- Hangs the motor of a robot's base joint beside the joint and lets the belt be tensioned. Datum: motor axis, vertical; the joint axis is 73.6 mm ahead.
- Motor, below the plate: 94 mm square, pilot 70, four M5 clearance holes on a 92 circle, 2.8 kg.
- Four posts above, 14 across with M6 threads: 58 mm to each side and 23.6 ahead, 74 to each side and 59.6 ahead.
- A tube 31 across, full of moving wires, comes down the joint axis to the plate's level.
- Room: 200 mm round about the joint axis, with a box 136 wide behind it. Motor and plate go in from above, through a 184 mm opening on the joint axis.
- Belt pull up to 300 N, toward the joint.
- Dry inside; 600 a year.

It is a flat piece with holes, so I have it laser-cut from S235 and zinc-plated, with no tooling. At 6 mm the steel takes the motor's M5 threads directly, more than seven turns, and no nuts are needed where nobody can reach them.

The posts' screws go through slots 6.6 wide with 4 mm of travel along the line between the two axes. So the motor moves ±2 mm to tension the belt and stays square to it. The 300 N pull is held by four clamped M6 screws.

The outline is 168 mm wide at the posts and narrows to 72 behind the motor, so that it passes the 184 mm opening when held ahead of its place. At the front a notch keeps the edge 25.6 mm from the joint axis, which leaves 10 mm round the wire tube. The 70.2 centre hole locates the motor's pilot. All corners of the outline have a 5 mm radius, but that rounds them only in plan: the laser leaves the edges along both faces sharp, and those of the notch face the wires. So the plate is deburred, and the outline's edges are broken by 0.5 mm all round on both faces, before it is zinc-plated.

CAD program (FreeCAD, mm):

```python
"""J1 motor plate."""

import math
import FreeCAD as App
import Part
from FreeCAD import Vector

MIDDLE = (0, 0)
CLEAR = {6: 6.6}
J1_PLATE_T = 6
EDGE_BREAK = 0.5  # the laser leaves sharp edges, and the notch's face the moving wires
J1_MOTOR_AT = (0, 73.6)
POSTS = ((-58, 50), (58, 50), (-74, 14), (74, 14))
M750_PILOT, M750_PCD, M750_SCREW = 70, 92, 5
OUTLINE = ((-84, -70), (-50, -70), (-36, -48), (36, -48), (50, -70), (84, -70),
           (84, -46), (66, -8), (36, 47), (-36, 47), (-66, -8), (-84, -46))
OUTLINE_R = 5


def polar(radius, angle, at=MIDDLE):
    return at[0] + radius * math.cos(math.radians(angle)), at[1] + radius * math.sin(math.radians(angle))


def ring(pcd, count, at=MIDDLE):
    """A bolt circle. Four or eight holes straddle the axes, six start on one."""
    start = 0 if count == 6 else 180 / count
    return tuple(polar(pcd / 2, start + k * 360 / count, at) for k in range(count))


def shifted(spots, by, times=1):
    return tuple((a + times * by[0], b + times * by[1]) for a, b in spots)


def hole(d, spot):
    return Part.makeCylinder(d / 2, J1_PLATE_T + 2, Vector(*spot, -1))


def slot(d, spot, travel):
    """A slot along y; the travel is between the centres of its round ends."""
    x, y = spot
    r, low, high = d / 2, y - travel / 2, y + travel / 2
    a, b = Vector(x + r, low, -1), Vector(x + r, high, -1)
    c, e = Vector(x - r, high, -1), Vector(x - r, low, -1)
    wire = Part.Wire([
        Part.LineSegment(a, b).toShape(),
        Part.Arc(b, Vector(x, high + r, -1), c).toShape(),
        Part.LineSegment(c, e).toShape(),
        Part.Arc(e, Vector(x, low - r, -1), a).toShape(),
    ])
    return Part.Face(wire).extrude(Vector(0, 0, J1_PLATE_T + 2))


outline = Part.makePolygon([Vector(x, y, 0) for x, y in OUTLINE + OUTLINE[:1]])
piece = Part.Face(outline).extrude(Vector(0, 0, J1_PLATE_T))
piece = piece.makeFillet(OUTLINE_R, [e for e in piece.Edges if e.BoundBox.ZLength > J1_PLATE_T / 2])
piece = piece.makeChamfer(EDGE_BREAK, [e for e in piece.Edges if e.BoundBox.ZLength < J1_PLATE_T / 2])

tools = [hole(M750_PILOT + 0.2, MIDDLE)]
tools += [slot(CLEAR[6], spot, 4) for spot in shifted(POSTS, J1_MOTOR_AT, -1)]
tools += [hole(M750_SCREW, spot) for spot in ring(M750_PCD, 4)]

result = piece.cut(tools)
Part.show(result)
```
